Closes the twisting joint of an implant connector. Heights are in mm above the floor.
- It must preload two thrust bearings by a fine adjustment, then stay locked. The upper bearing is 52 across, with its top at 360.
- Base below: male thread M62 × 1.5 from 332.5 to 343, then a plain 60 mm neck to 355.1. A 1.5 mm O-ring lies on that rim and needs about 20% squeeze. Inside the O-ring a steel ring, 56 mm across, stands up to 356.
- A 35 mm shaft comes up through the ring and turns in it at a release. It carries a 1.5 mm O-ring in a 32.9 mm groove, 366.4 to 368.5, to be squeezed about 17%.
- The next ring starts at 371.
- Bending of 230 Nm pushes one side of the bearing upward with 5.3 kN.
- Tightened by hand, in sweat and wash water. 20 a year.

Preload by a fine adjustment suggests a screwed cap: an M62 × 1.5 thread whose ceiling at 360 bears down on the upper bearing. An M3 set screw through the wall then locks it against the base's neck. The 5.3 kN goes into a roof 9 to 10 mm thick, turned with the rest from 7075-T6. It acts 11 mm inward of the wall's middle. Spread over a third of the circle it is 77 N/mm at the wall, and in the groove above the thread, where the flutes leave 2.8 mm on average, it would bend the wall alone with 6 × 77 × 11 / 2.8² = 650 MPa. The alloy yields at about 500, so the roof must take the bending, as a stiff ring: 2530 N per radian times 11 mm is 27 800 N mm, which gives 6 × 27 800 / (9.5² × 17.7 × ln(29 / 17.7)) = 210 MPa at its bore. Where the roof meets the wall, between the bearing's recess and the outer step at 361, only 3.1 mm is left. That waist carries 92 N/mm, 5.1 mm inward of the wall's middle, which bends it with 6 × 92 × 5.1 / 3.1² = 293 MPa and pulls with 30 more, about 320 MPa in all. Both stay below yield, so it holds.

The seals set two more sizes. A shoulder at 356.3 leaves the rim's O-ring 1.2 mm, 20% less than its cord, and never touches metal, so the bearings alone take the preload. The bore is 35.4 mm, which leaves the shaft's O-ring 1.25 mm, a squeeze of 17%.

Water must not stand at the shaft. The top falls 1 mm from the bore outward, then drops 8 mm to the rim. Outside, the ring is 70 mm across with eighteen flutes 1.7 mm deep for the hand; 2.3 mm of wall remains between flute and thread.

CAD program (FreeCAD, mm):

```python
"""Lower ring."""

import math
import FreeCAD as App
import Part
from FreeCAD import Vector


def polar(radius, angle):
    return radius * math.cos(math.radians(angle)), radius * math.sin(math.radians(angle))


def circle_of(radius, count, first=0):
    return [polar(radius, first + k * 360 / count) for k in range(count)]


THRUST_BEARING = (35, 52, 4)  # AXK 3552 between two AS washers
CONNECTOR_Z, CONNECTOR_D, FLUTES = 332, 70, 18
LOWER_FLUTE = (10, 1.7)
CORE_FLANGE_Z = (342, 356)
CORE_NECK_D = THRUST_BEARING[0]
BASE_THREAD_D = 62
BASE_NECK_D = 60
RACE_Z = (CORE_FLANGE_Z[0] - THRUST_BEARING[2], CORE_FLANGE_Z[1] + THRUST_BEARING[2])
RIM_SEAL_Z = (355.1, 356.3)
NECK_BORE, RING_THREAD_Z = CORE_NECK_D + 0.4, 334.5
LOWER_LOCK = (64, 351)
LOWER_RING = [(BASE_THREAD_D, RING_THREAD_Z), (62.6, RING_THREAD_Z - 0.3), (62.6, CONNECTOR_Z), (CONNECTOR_D, CONNECTOR_Z, 1), (CONNECTOR_D, 361, 1.5),
              (58, 361, -0.5), (58, 369), (37, 370), (NECK_BORE, 370), (NECK_BORE, RACE_Z[1], 0.8),
              (52.4, RACE_Z[1]), (52.4, RIM_SEAL_Z[1]), (BASE_NECK_D + 0.38, RIM_SEAL_Z[1]), (BASE_NECK_D + 0.38, 348),
              (62.6, 348), (62.6, 345), (BASE_THREAD_D, 345)]


def half_section(corners):
    """Face in the XZ plane; a third value chamfers a square corner, or fillets it if negative."""
    points = [Vector(c[0] / 2, 0, c[1]) for c in corners]
    edges = []
    start = last = points[0]
    for i in range(1, len(corners)):
        point = points[i]
        if len(corners[i]) == 2:
            edges.append(Part.LineSegment(last, point).toShape())
            last = point
            continue
        size = corners[i][2]
        back = (points[i - 1] - point).normalize()
        ahead = (points[(i + 1) % len(points)] - point).normalize()
        first, second = point + back * abs(size), point + ahead * abs(size)
        edges.append(Part.LineSegment(last, first).toShape())
        if size > 0:
            edges.append(Part.LineSegment(first, second).toShape())
        else:
            middle = point + (back + ahead) * (abs(size) * (1 - math.sqrt(0.5)))
            edges.append(Part.Arc(first, middle, second).toShape())
        last = second
    edges.append(Part.LineSegment(last, start).toShape())
    return Part.Face(Part.Wire(edges))


def flute_centres(radius, depth):
    return circle_of(CONNECTOR_D / 2 - depth + radius, FLUTES, 4)


def flutes(radius, depth, start, end):
    return [Part.makeCylinder(radius, end - start, Vector(x, y, start))
            for x, y in flute_centres(radius, depth)]


def lock_screw(angle, z, radius):
    return Part.makeCylinder(1.5, 6, Vector(*polar(radius, angle), z), Vector(*polar(-1, angle), 0))


part = half_section(LOWER_RING).revolve(Vector(0, 0, 0), Vector(0, 0, 1), 360)
part = part.cut(flutes(*LOWER_FLUTE, CONNECTOR_Z, LOWER_RING[4][1]))
part = part.cut(lock_screw(*LOWER_LOCK, CONNECTOR_D / 2))

result = part.removeSplitter()
Part.show(result)
```
